- Drives the hollow input shaft of a robot's 50:1 turn reducer from a servo beside it, at half the servo's speed.
- Datum: the shaft's lower end face, on a vertical axis. The end is 42 mm across, with a 29 mm bore and six M3 threads, 4.5 mm deep, on a 35.5 mm circle.
- The reducer's housing, 90 mm across, begins 6 mm above that face.
- The belt has round teeth at 5 mm pitch and is 15 mm wide and 425 mm long. Its middle runs 4 mm below the face. The servo's pulley has 20 teeth and flanges, and stands 136.6 mm away.
- The belt must slip on from below after the pulley is fitted.
- A cable tube, 26.8 mm outside, passes through on the axis and turns only with the arm.
- The arm's peak of 98 N m gives 98/50 = 2 N m here, before losses. Its 200 degrees/s gives 1,667 rpm.
- Clean room, no oil. 200 a year.

Half speed from a 20-tooth pulley asks for 40 teeth, which makes the pulley 62.5 mm across. The toothed face is 17 mm wide, 1 mm more than the belt on each side. It has no flanges: the servo's pulley guides the belt, and this one must let it slide on from below.

The pulley reaches 4.5 mm up over the shaft's end. This centres it on the 42 mm diameter and brings the belt's middle to 4 mm from the end face; hung wholly below, it would be 8.5 mm away. The housing is still 1.5 mm clear.

A 4 mm web takes six M3 screws. At 2 N m each carries 2/(6 x 0.01775) = 19 N. The web lies in a recess 43 mm across, so short screws reach the shaft and their heads stay inside. The 29 mm bore clears the cable tube by 1.1 mm all round.

It is turned from toothed aluminium bar, so no teeth need cutting. Hard anodising protects them from wear, as the belt runs dry.

The model, in FreeCAD:

```python
"""Turn input pulley."""

import math
import FreeCAD as App
import Part
from FreeCAD import Vector

LEAD_IN = 0.5
CLEAR = {1.6: 1.8, 2: 2.4, 2.5: 2.9, 3: 3.4, 4: 4.5, 5: 5.5, 6: 6.6, 8: 9}

# A round-tooth belt: pitch and teeth of the driven pulley
PITCH, DRIVEN = 5, 40
# land under the pitch line, groove depth and width, pulley face
LAND, DEPTH, GROOVE, FACE = 0.57, 2.16, 3.25, 17

# A hollow strain wave unit: its bore and its input
BORE, INPUT_D, INPUT_PCD = 29, 42, 35.5

PULLEY_SPIGOT, PULLEY_WEB = 4.5, 4  # an input pulley reaches so far over the reducer's shaft


def polar(r, angle, x=0, y=0):
    return x + r * math.cos(math.radians(angle)), y + r * math.sin(math.radians(angle))


def ring(pcd, count, start=0):
    return [polar(pcd / 2, start + 360 * k / count) for k in range(count)]


def radius(teeth):
    return teeth * PITCH / (2 * math.pi)


def pulley_teeth(teeth, z):
    """The toothed outline as a face at height z."""
    r = radius(teeth) - LAND
    half = GROOVE / 2
    mouth = math.sqrt(r ** 2 - half ** 2)
    floor = r - DEPTH
    step = 360 / teeth

    def point(x, y, angle):
        return App.Rotation(Vector(0, 0, 1), angle).multVec(Vector(x, y, z))

    edges = []
    for k in range(teeth):
        a = k * step
        p1 = point(mouth, -half, a)
        p2 = point(floor + half, -half, a)
        p3 = point(floor + half, half, a)
        p4 = point(mouth, half, a)
        edges += [
            Part.LineSegment(p1, p2).toShape(),
            Part.Arc(p2, point(floor, 0, a), p3).toShape(),
            Part.LineSegment(p3, p4).toShape(),
            Part.Arc(p4, point(r, 0, a + step / 2), point(mouth, -half, a + step)).toShape(),
        ]
    return Part.Face(Part.Wire(edges))


pulley = pulley_teeth(DRIVEN, PULLEY_SPIGOT - FACE).extrude(Vector(0, 0, FACE))

# the seat of the reducer's shaft, with a chamfer at its mouth
pulley = pulley.cut(Part.makeCylinder(INPUT_D / 2, PULLEY_SPIGOT))
pulley = pulley.cut(Part.makeCone(INPUT_D / 2, INPUT_D / 2 + LEAD_IN, LEAD_IN,
                                  Vector(0, 0, PULLEY_SPIGOT - LEAD_IN)))

# the hollow under the web
pulley = pulley.cut(Part.makeCylinder(INPUT_D / 2 + 0.5, FACE, Vector(0, 0, -PULLEY_WEB - FACE)))

# screw holes and bore
for x, y in ring(INPUT_PCD, 6):
    pulley = pulley.cut(Part.makeCylinder(CLEAR[3] / 2, 2 * FACE, Vector(x, y, -FACE)))
pulley = pulley.cut(Part.makeCylinder(BORE / 2, 2 * FACE, Vector(0, 0, -FACE)))

result = pulley
Part.show(result)
```
